This board carries the oak case of a table-top ballot box and is the floor that its drawer slides on. Measured from the middle of the case's front edge, the case is 214 mm wide and 160 mm deep; its side walls, with grain running front to back, have 2.1 mm pilot holes 20 mm deep in their lower edges, 101 mm left and right of the middle and 40 and 110 mm back. The box weighs 2.4 kg with its centre of mass 77 mm back, and must not tip under 30 N pressing down 55 mm ahead of the case; wood moisture may rise 3 % after assembly, the table must not be scratched, and the board may reach 130 mm to each side and 195 mm back. We need 200 a year.

The tipping load decides the outline. The board is 12 mm oak, 232 × 178 mm, so it stands out 9 mm all round. Its edges are fully rounded at 6 mm, which puts the front contact line 3 mm ahead of the case: 2.4 × 9.81 × 80 / 52 = 36 N. Flush with the case and rounded alike, it would tip at about 27 N.

It is routed from planed board, and a stock round-over cutter run from both faces makes the edge. Four 3 × 30 screws come up from below and bite 18 mm into the walls. The countersinks are 6.4 mm wide, so the 6 mm heads sit just inside the underside and clear the table.

The walls keep their length while the base grows in depth. Over the 70 mm between screws that is 70 × 0.3 % × 3 = 0.6 mm. The front holes are therefore round, and the rear ones are slots that give 1 mm each way.

The part in FreeCAD (millimetres):

```python
"""Base."""

import FreeCAD as App
import Part
from FreeCAD import Vector

CASE_W = 214
CASE_D = 160
BASE_T = 12
SIDE_T = 12
BASE_LIP = 9
BASE_W, BASE_D = CASE_W + 2 * BASE_LIP, CASE_D + 2 * BASE_LIP
SWELL = 2  # room for the base to move across its grain
SCREW_CLEAR = 3.2
SCREW_SINK = 6.4
SCREW_YS = (40, 110)  # in each side; the rear one goes through a slot of the base
SCREW_HOLES, SCREW_SLOTS = [[(s * (CASE_W - SIDE_T) / 2, y) for s in (-1, 1)] for y in SCREW_YS]


def slot(p, q, r, along):
    """A slot with end arcs of radius r about p and q, extruded by along."""
    out = (q - p).normalize() * r
    side = along.cross(q - p).normalize() * r
    edges = [
        Part.LineSegment(p + side, q + side).toShape(),
        Part.Arc(q + side, q + out, q - side).toShape(),
        Part.LineSegment(q - side, p - side).toShape(),
        Part.Arc(p - side, p - out, p + side).toShape(),
    ]
    return Part.Face(Part.Wire(edges)).extrude(along)


base = slot(
    Vector(-(BASE_W - BASE_T) / 2, -BASE_LIP, BASE_T / 2),
    Vector((BASE_W - BASE_T) / 2, -BASE_LIP, BASE_T / 2),
    BASE_T / 2,
    Vector(0, BASE_D, 0),
)
profile = slot(
    Vector(-BASE_W, (CASE_D - BASE_D + BASE_T) / 2, BASE_T / 2),
    Vector(-BASE_W, (CASE_D + BASE_D - BASE_T) / 2, BASE_T / 2),
    BASE_T / 2,
    Vector(2 * BASE_W, 0, 0),
)
holes = [Part.makeCylinder(SCREW_CLEAR / 2, BASE_T, Vector(x, y, 0)) for x, y in SCREW_HOLES]
slots = [
    slot(
        Vector(x, y - SWELL / 2, 0),
        Vector(x, y + SWELL / 2, 0),
        SCREW_CLEAR / 2,
        Vector(0, 0, BASE_T),
    )
    for x, y in SCREW_SLOTS
]
base = base.common(profile).cut(holes + slots).removeSplitter()

# countersinks in the underside
underside = App.BoundBox(-CASE_W / 2, 0, -1, CASE_W / 2, CASE_D, 1)
rims = [e for e in base.Edges if underside.isInside(e.CenterOfMass)]
base = base.makeChamfer((SCREW_SINK - SCREW_CLEAR) / 2, rims)

result = base
Part.show(result)
```
